- Sets the play of two opposed taper bearings in a driven wheel's hub: the axle nut clamps it between their inner rings.
- Datum: the face of the first inner ring that looks toward the second.
- The second ring's face stands nominally 20 mm away. Real bearing pairs differ by some tenths, so the final length is found at assembly.
- Axle diameter 59.98 mm; the spacer must slide over it.
- The rings' faces are free for contact up to 70 mm diameter. Rollers and cages turn outside that.
- Clamping force: allow 50 kN. The faces must be parallel, or the rings tilt.
- Runs in grease behind a seal.
- 80 a year.

Without a spacer the nut would have to set the play by feel and stay half tight. With one, it can be tightened hard, and the length alone decides the play.

So the part is a plain ring, turned 21 mm long and faced down to about 20 mm at assembly. Its 60.2 mm bore slides over the axle with 0.2 mm to spare. The outside is 70 mm, as large as the rollers allow, which gives about 760 mm² of face inside the chamfers. Under 50 kN that is 66 MPa, so it neither yields nor beds in.

C45 is hard enough for this and still easy to face. I turn it from hollow bar, both faces square to the bore, and the fitter has its length trimmed to suit its pair of bearings. The extra 1 mm is there for that: with a ring of just 20 mm, a pair that needs some tenths more would lose its play and be overloaded under the tight nut. Facing takes the chamfers at that end away, so the trimmed face is chamfered again. Small chamfers of 0.6 mm keep the edges from burring against the rings. It is greased, not painted, since paint would creep under load and change the play.

The part in build123d (millimetres):

```python
"""Spindle spacer, as turned. It stands along z from 61, the first inner ring's face, to 82; faced down, it ends near 81, at the second's."""

import math
from collections import namedtuple
from build123d import *

LEAD_IN = 0.6  # chamfer on turned edges, bores and spigots
TAPER_BORE = 60
CONE_W = 22
TAPER_AT = 39
TAPER_SHOULDERS = 70, 101  # on the shaft, in the housing
ROOT_R = 1.8  # at the shaft's shoulders; a 30212 clears 2
SPINDLE_NUT_AT = 103
SPACER_STOCK = 1  # faced off at assembly, to suit the pair of bearings; then the edges are chamfered again
Round = namedtuple("Round", "start outside inside roots", defaults=[()])


def contour(start, steps, side):
    """(radius, z) along a row of steps, outside (side 1) or inside (-1), with a lead-in on each standing edge."""
    radii = [d / 2 for d, _ in steps]
    points = [(radii[0] - side * LEAD_IN, start), (radii[0], start + LEAD_IN)]
    for a, b, (_, z) in zip(radii, radii[1:], steps):
        c = min(LEAD_IN, abs(b - a))
        points += [(a, z), (b - side * c, z), (b, z + c)] if side * (b - a) > 0 else [(a, z - c), (a - side * c, z), (b, z)]
    end = steps[-1][1]
    points += [(radii[-1], end - LEAD_IN), (radii[-1] - side * LEAD_IN, end)]
    return [p for p, q in zip(points, [None, *points]) if q is None or math.dist(p, q) > 1e-6]


def root_corners(shape):
    return [(shape.outside[k][0] / 2, shape.outside[k - 1][1]) for k in shape.roots]


def revolved(points, mode=Mode.ADD, rounded=()):
    with BuildSketch(Plane.XZ) as half:
        Polygon(*points, align=None)
        for corner in rounded:
            fillet(half.vertices().sort_by_distance(Vector(*corner))[0], ROOT_R)
    revolve(half.sketch, Axis.Z, mode=mode)


def turned(shape):
    bore = contour(shape.start, shape.inside, -1) if shape.inside else [(0, shape.start), (0, shape.outside[-1][1])]
    revolved(contour(shape.start, shape.outside, 1) + bore[::-1], rounded=root_corners(shape))


def cone_spacer(nut_at):
    """Faced to suit its pair of bearings, it sets their play, so that the nut is tightened hard and clamps both cones."""
    end = nut_at - CONE_W + SPACER_STOCK
    return Round(TAPER_AT + CONE_W, [(TAPER_SHOULDERS[0], end)], [(TAPER_BORE + 0.2, end)])


SPINDLE_SPACER = cone_spacer(SPINDLE_NUT_AT)

with BuildPart() as spacer:
    turned(SPINDLE_SPACER)

result = spacer.part
```
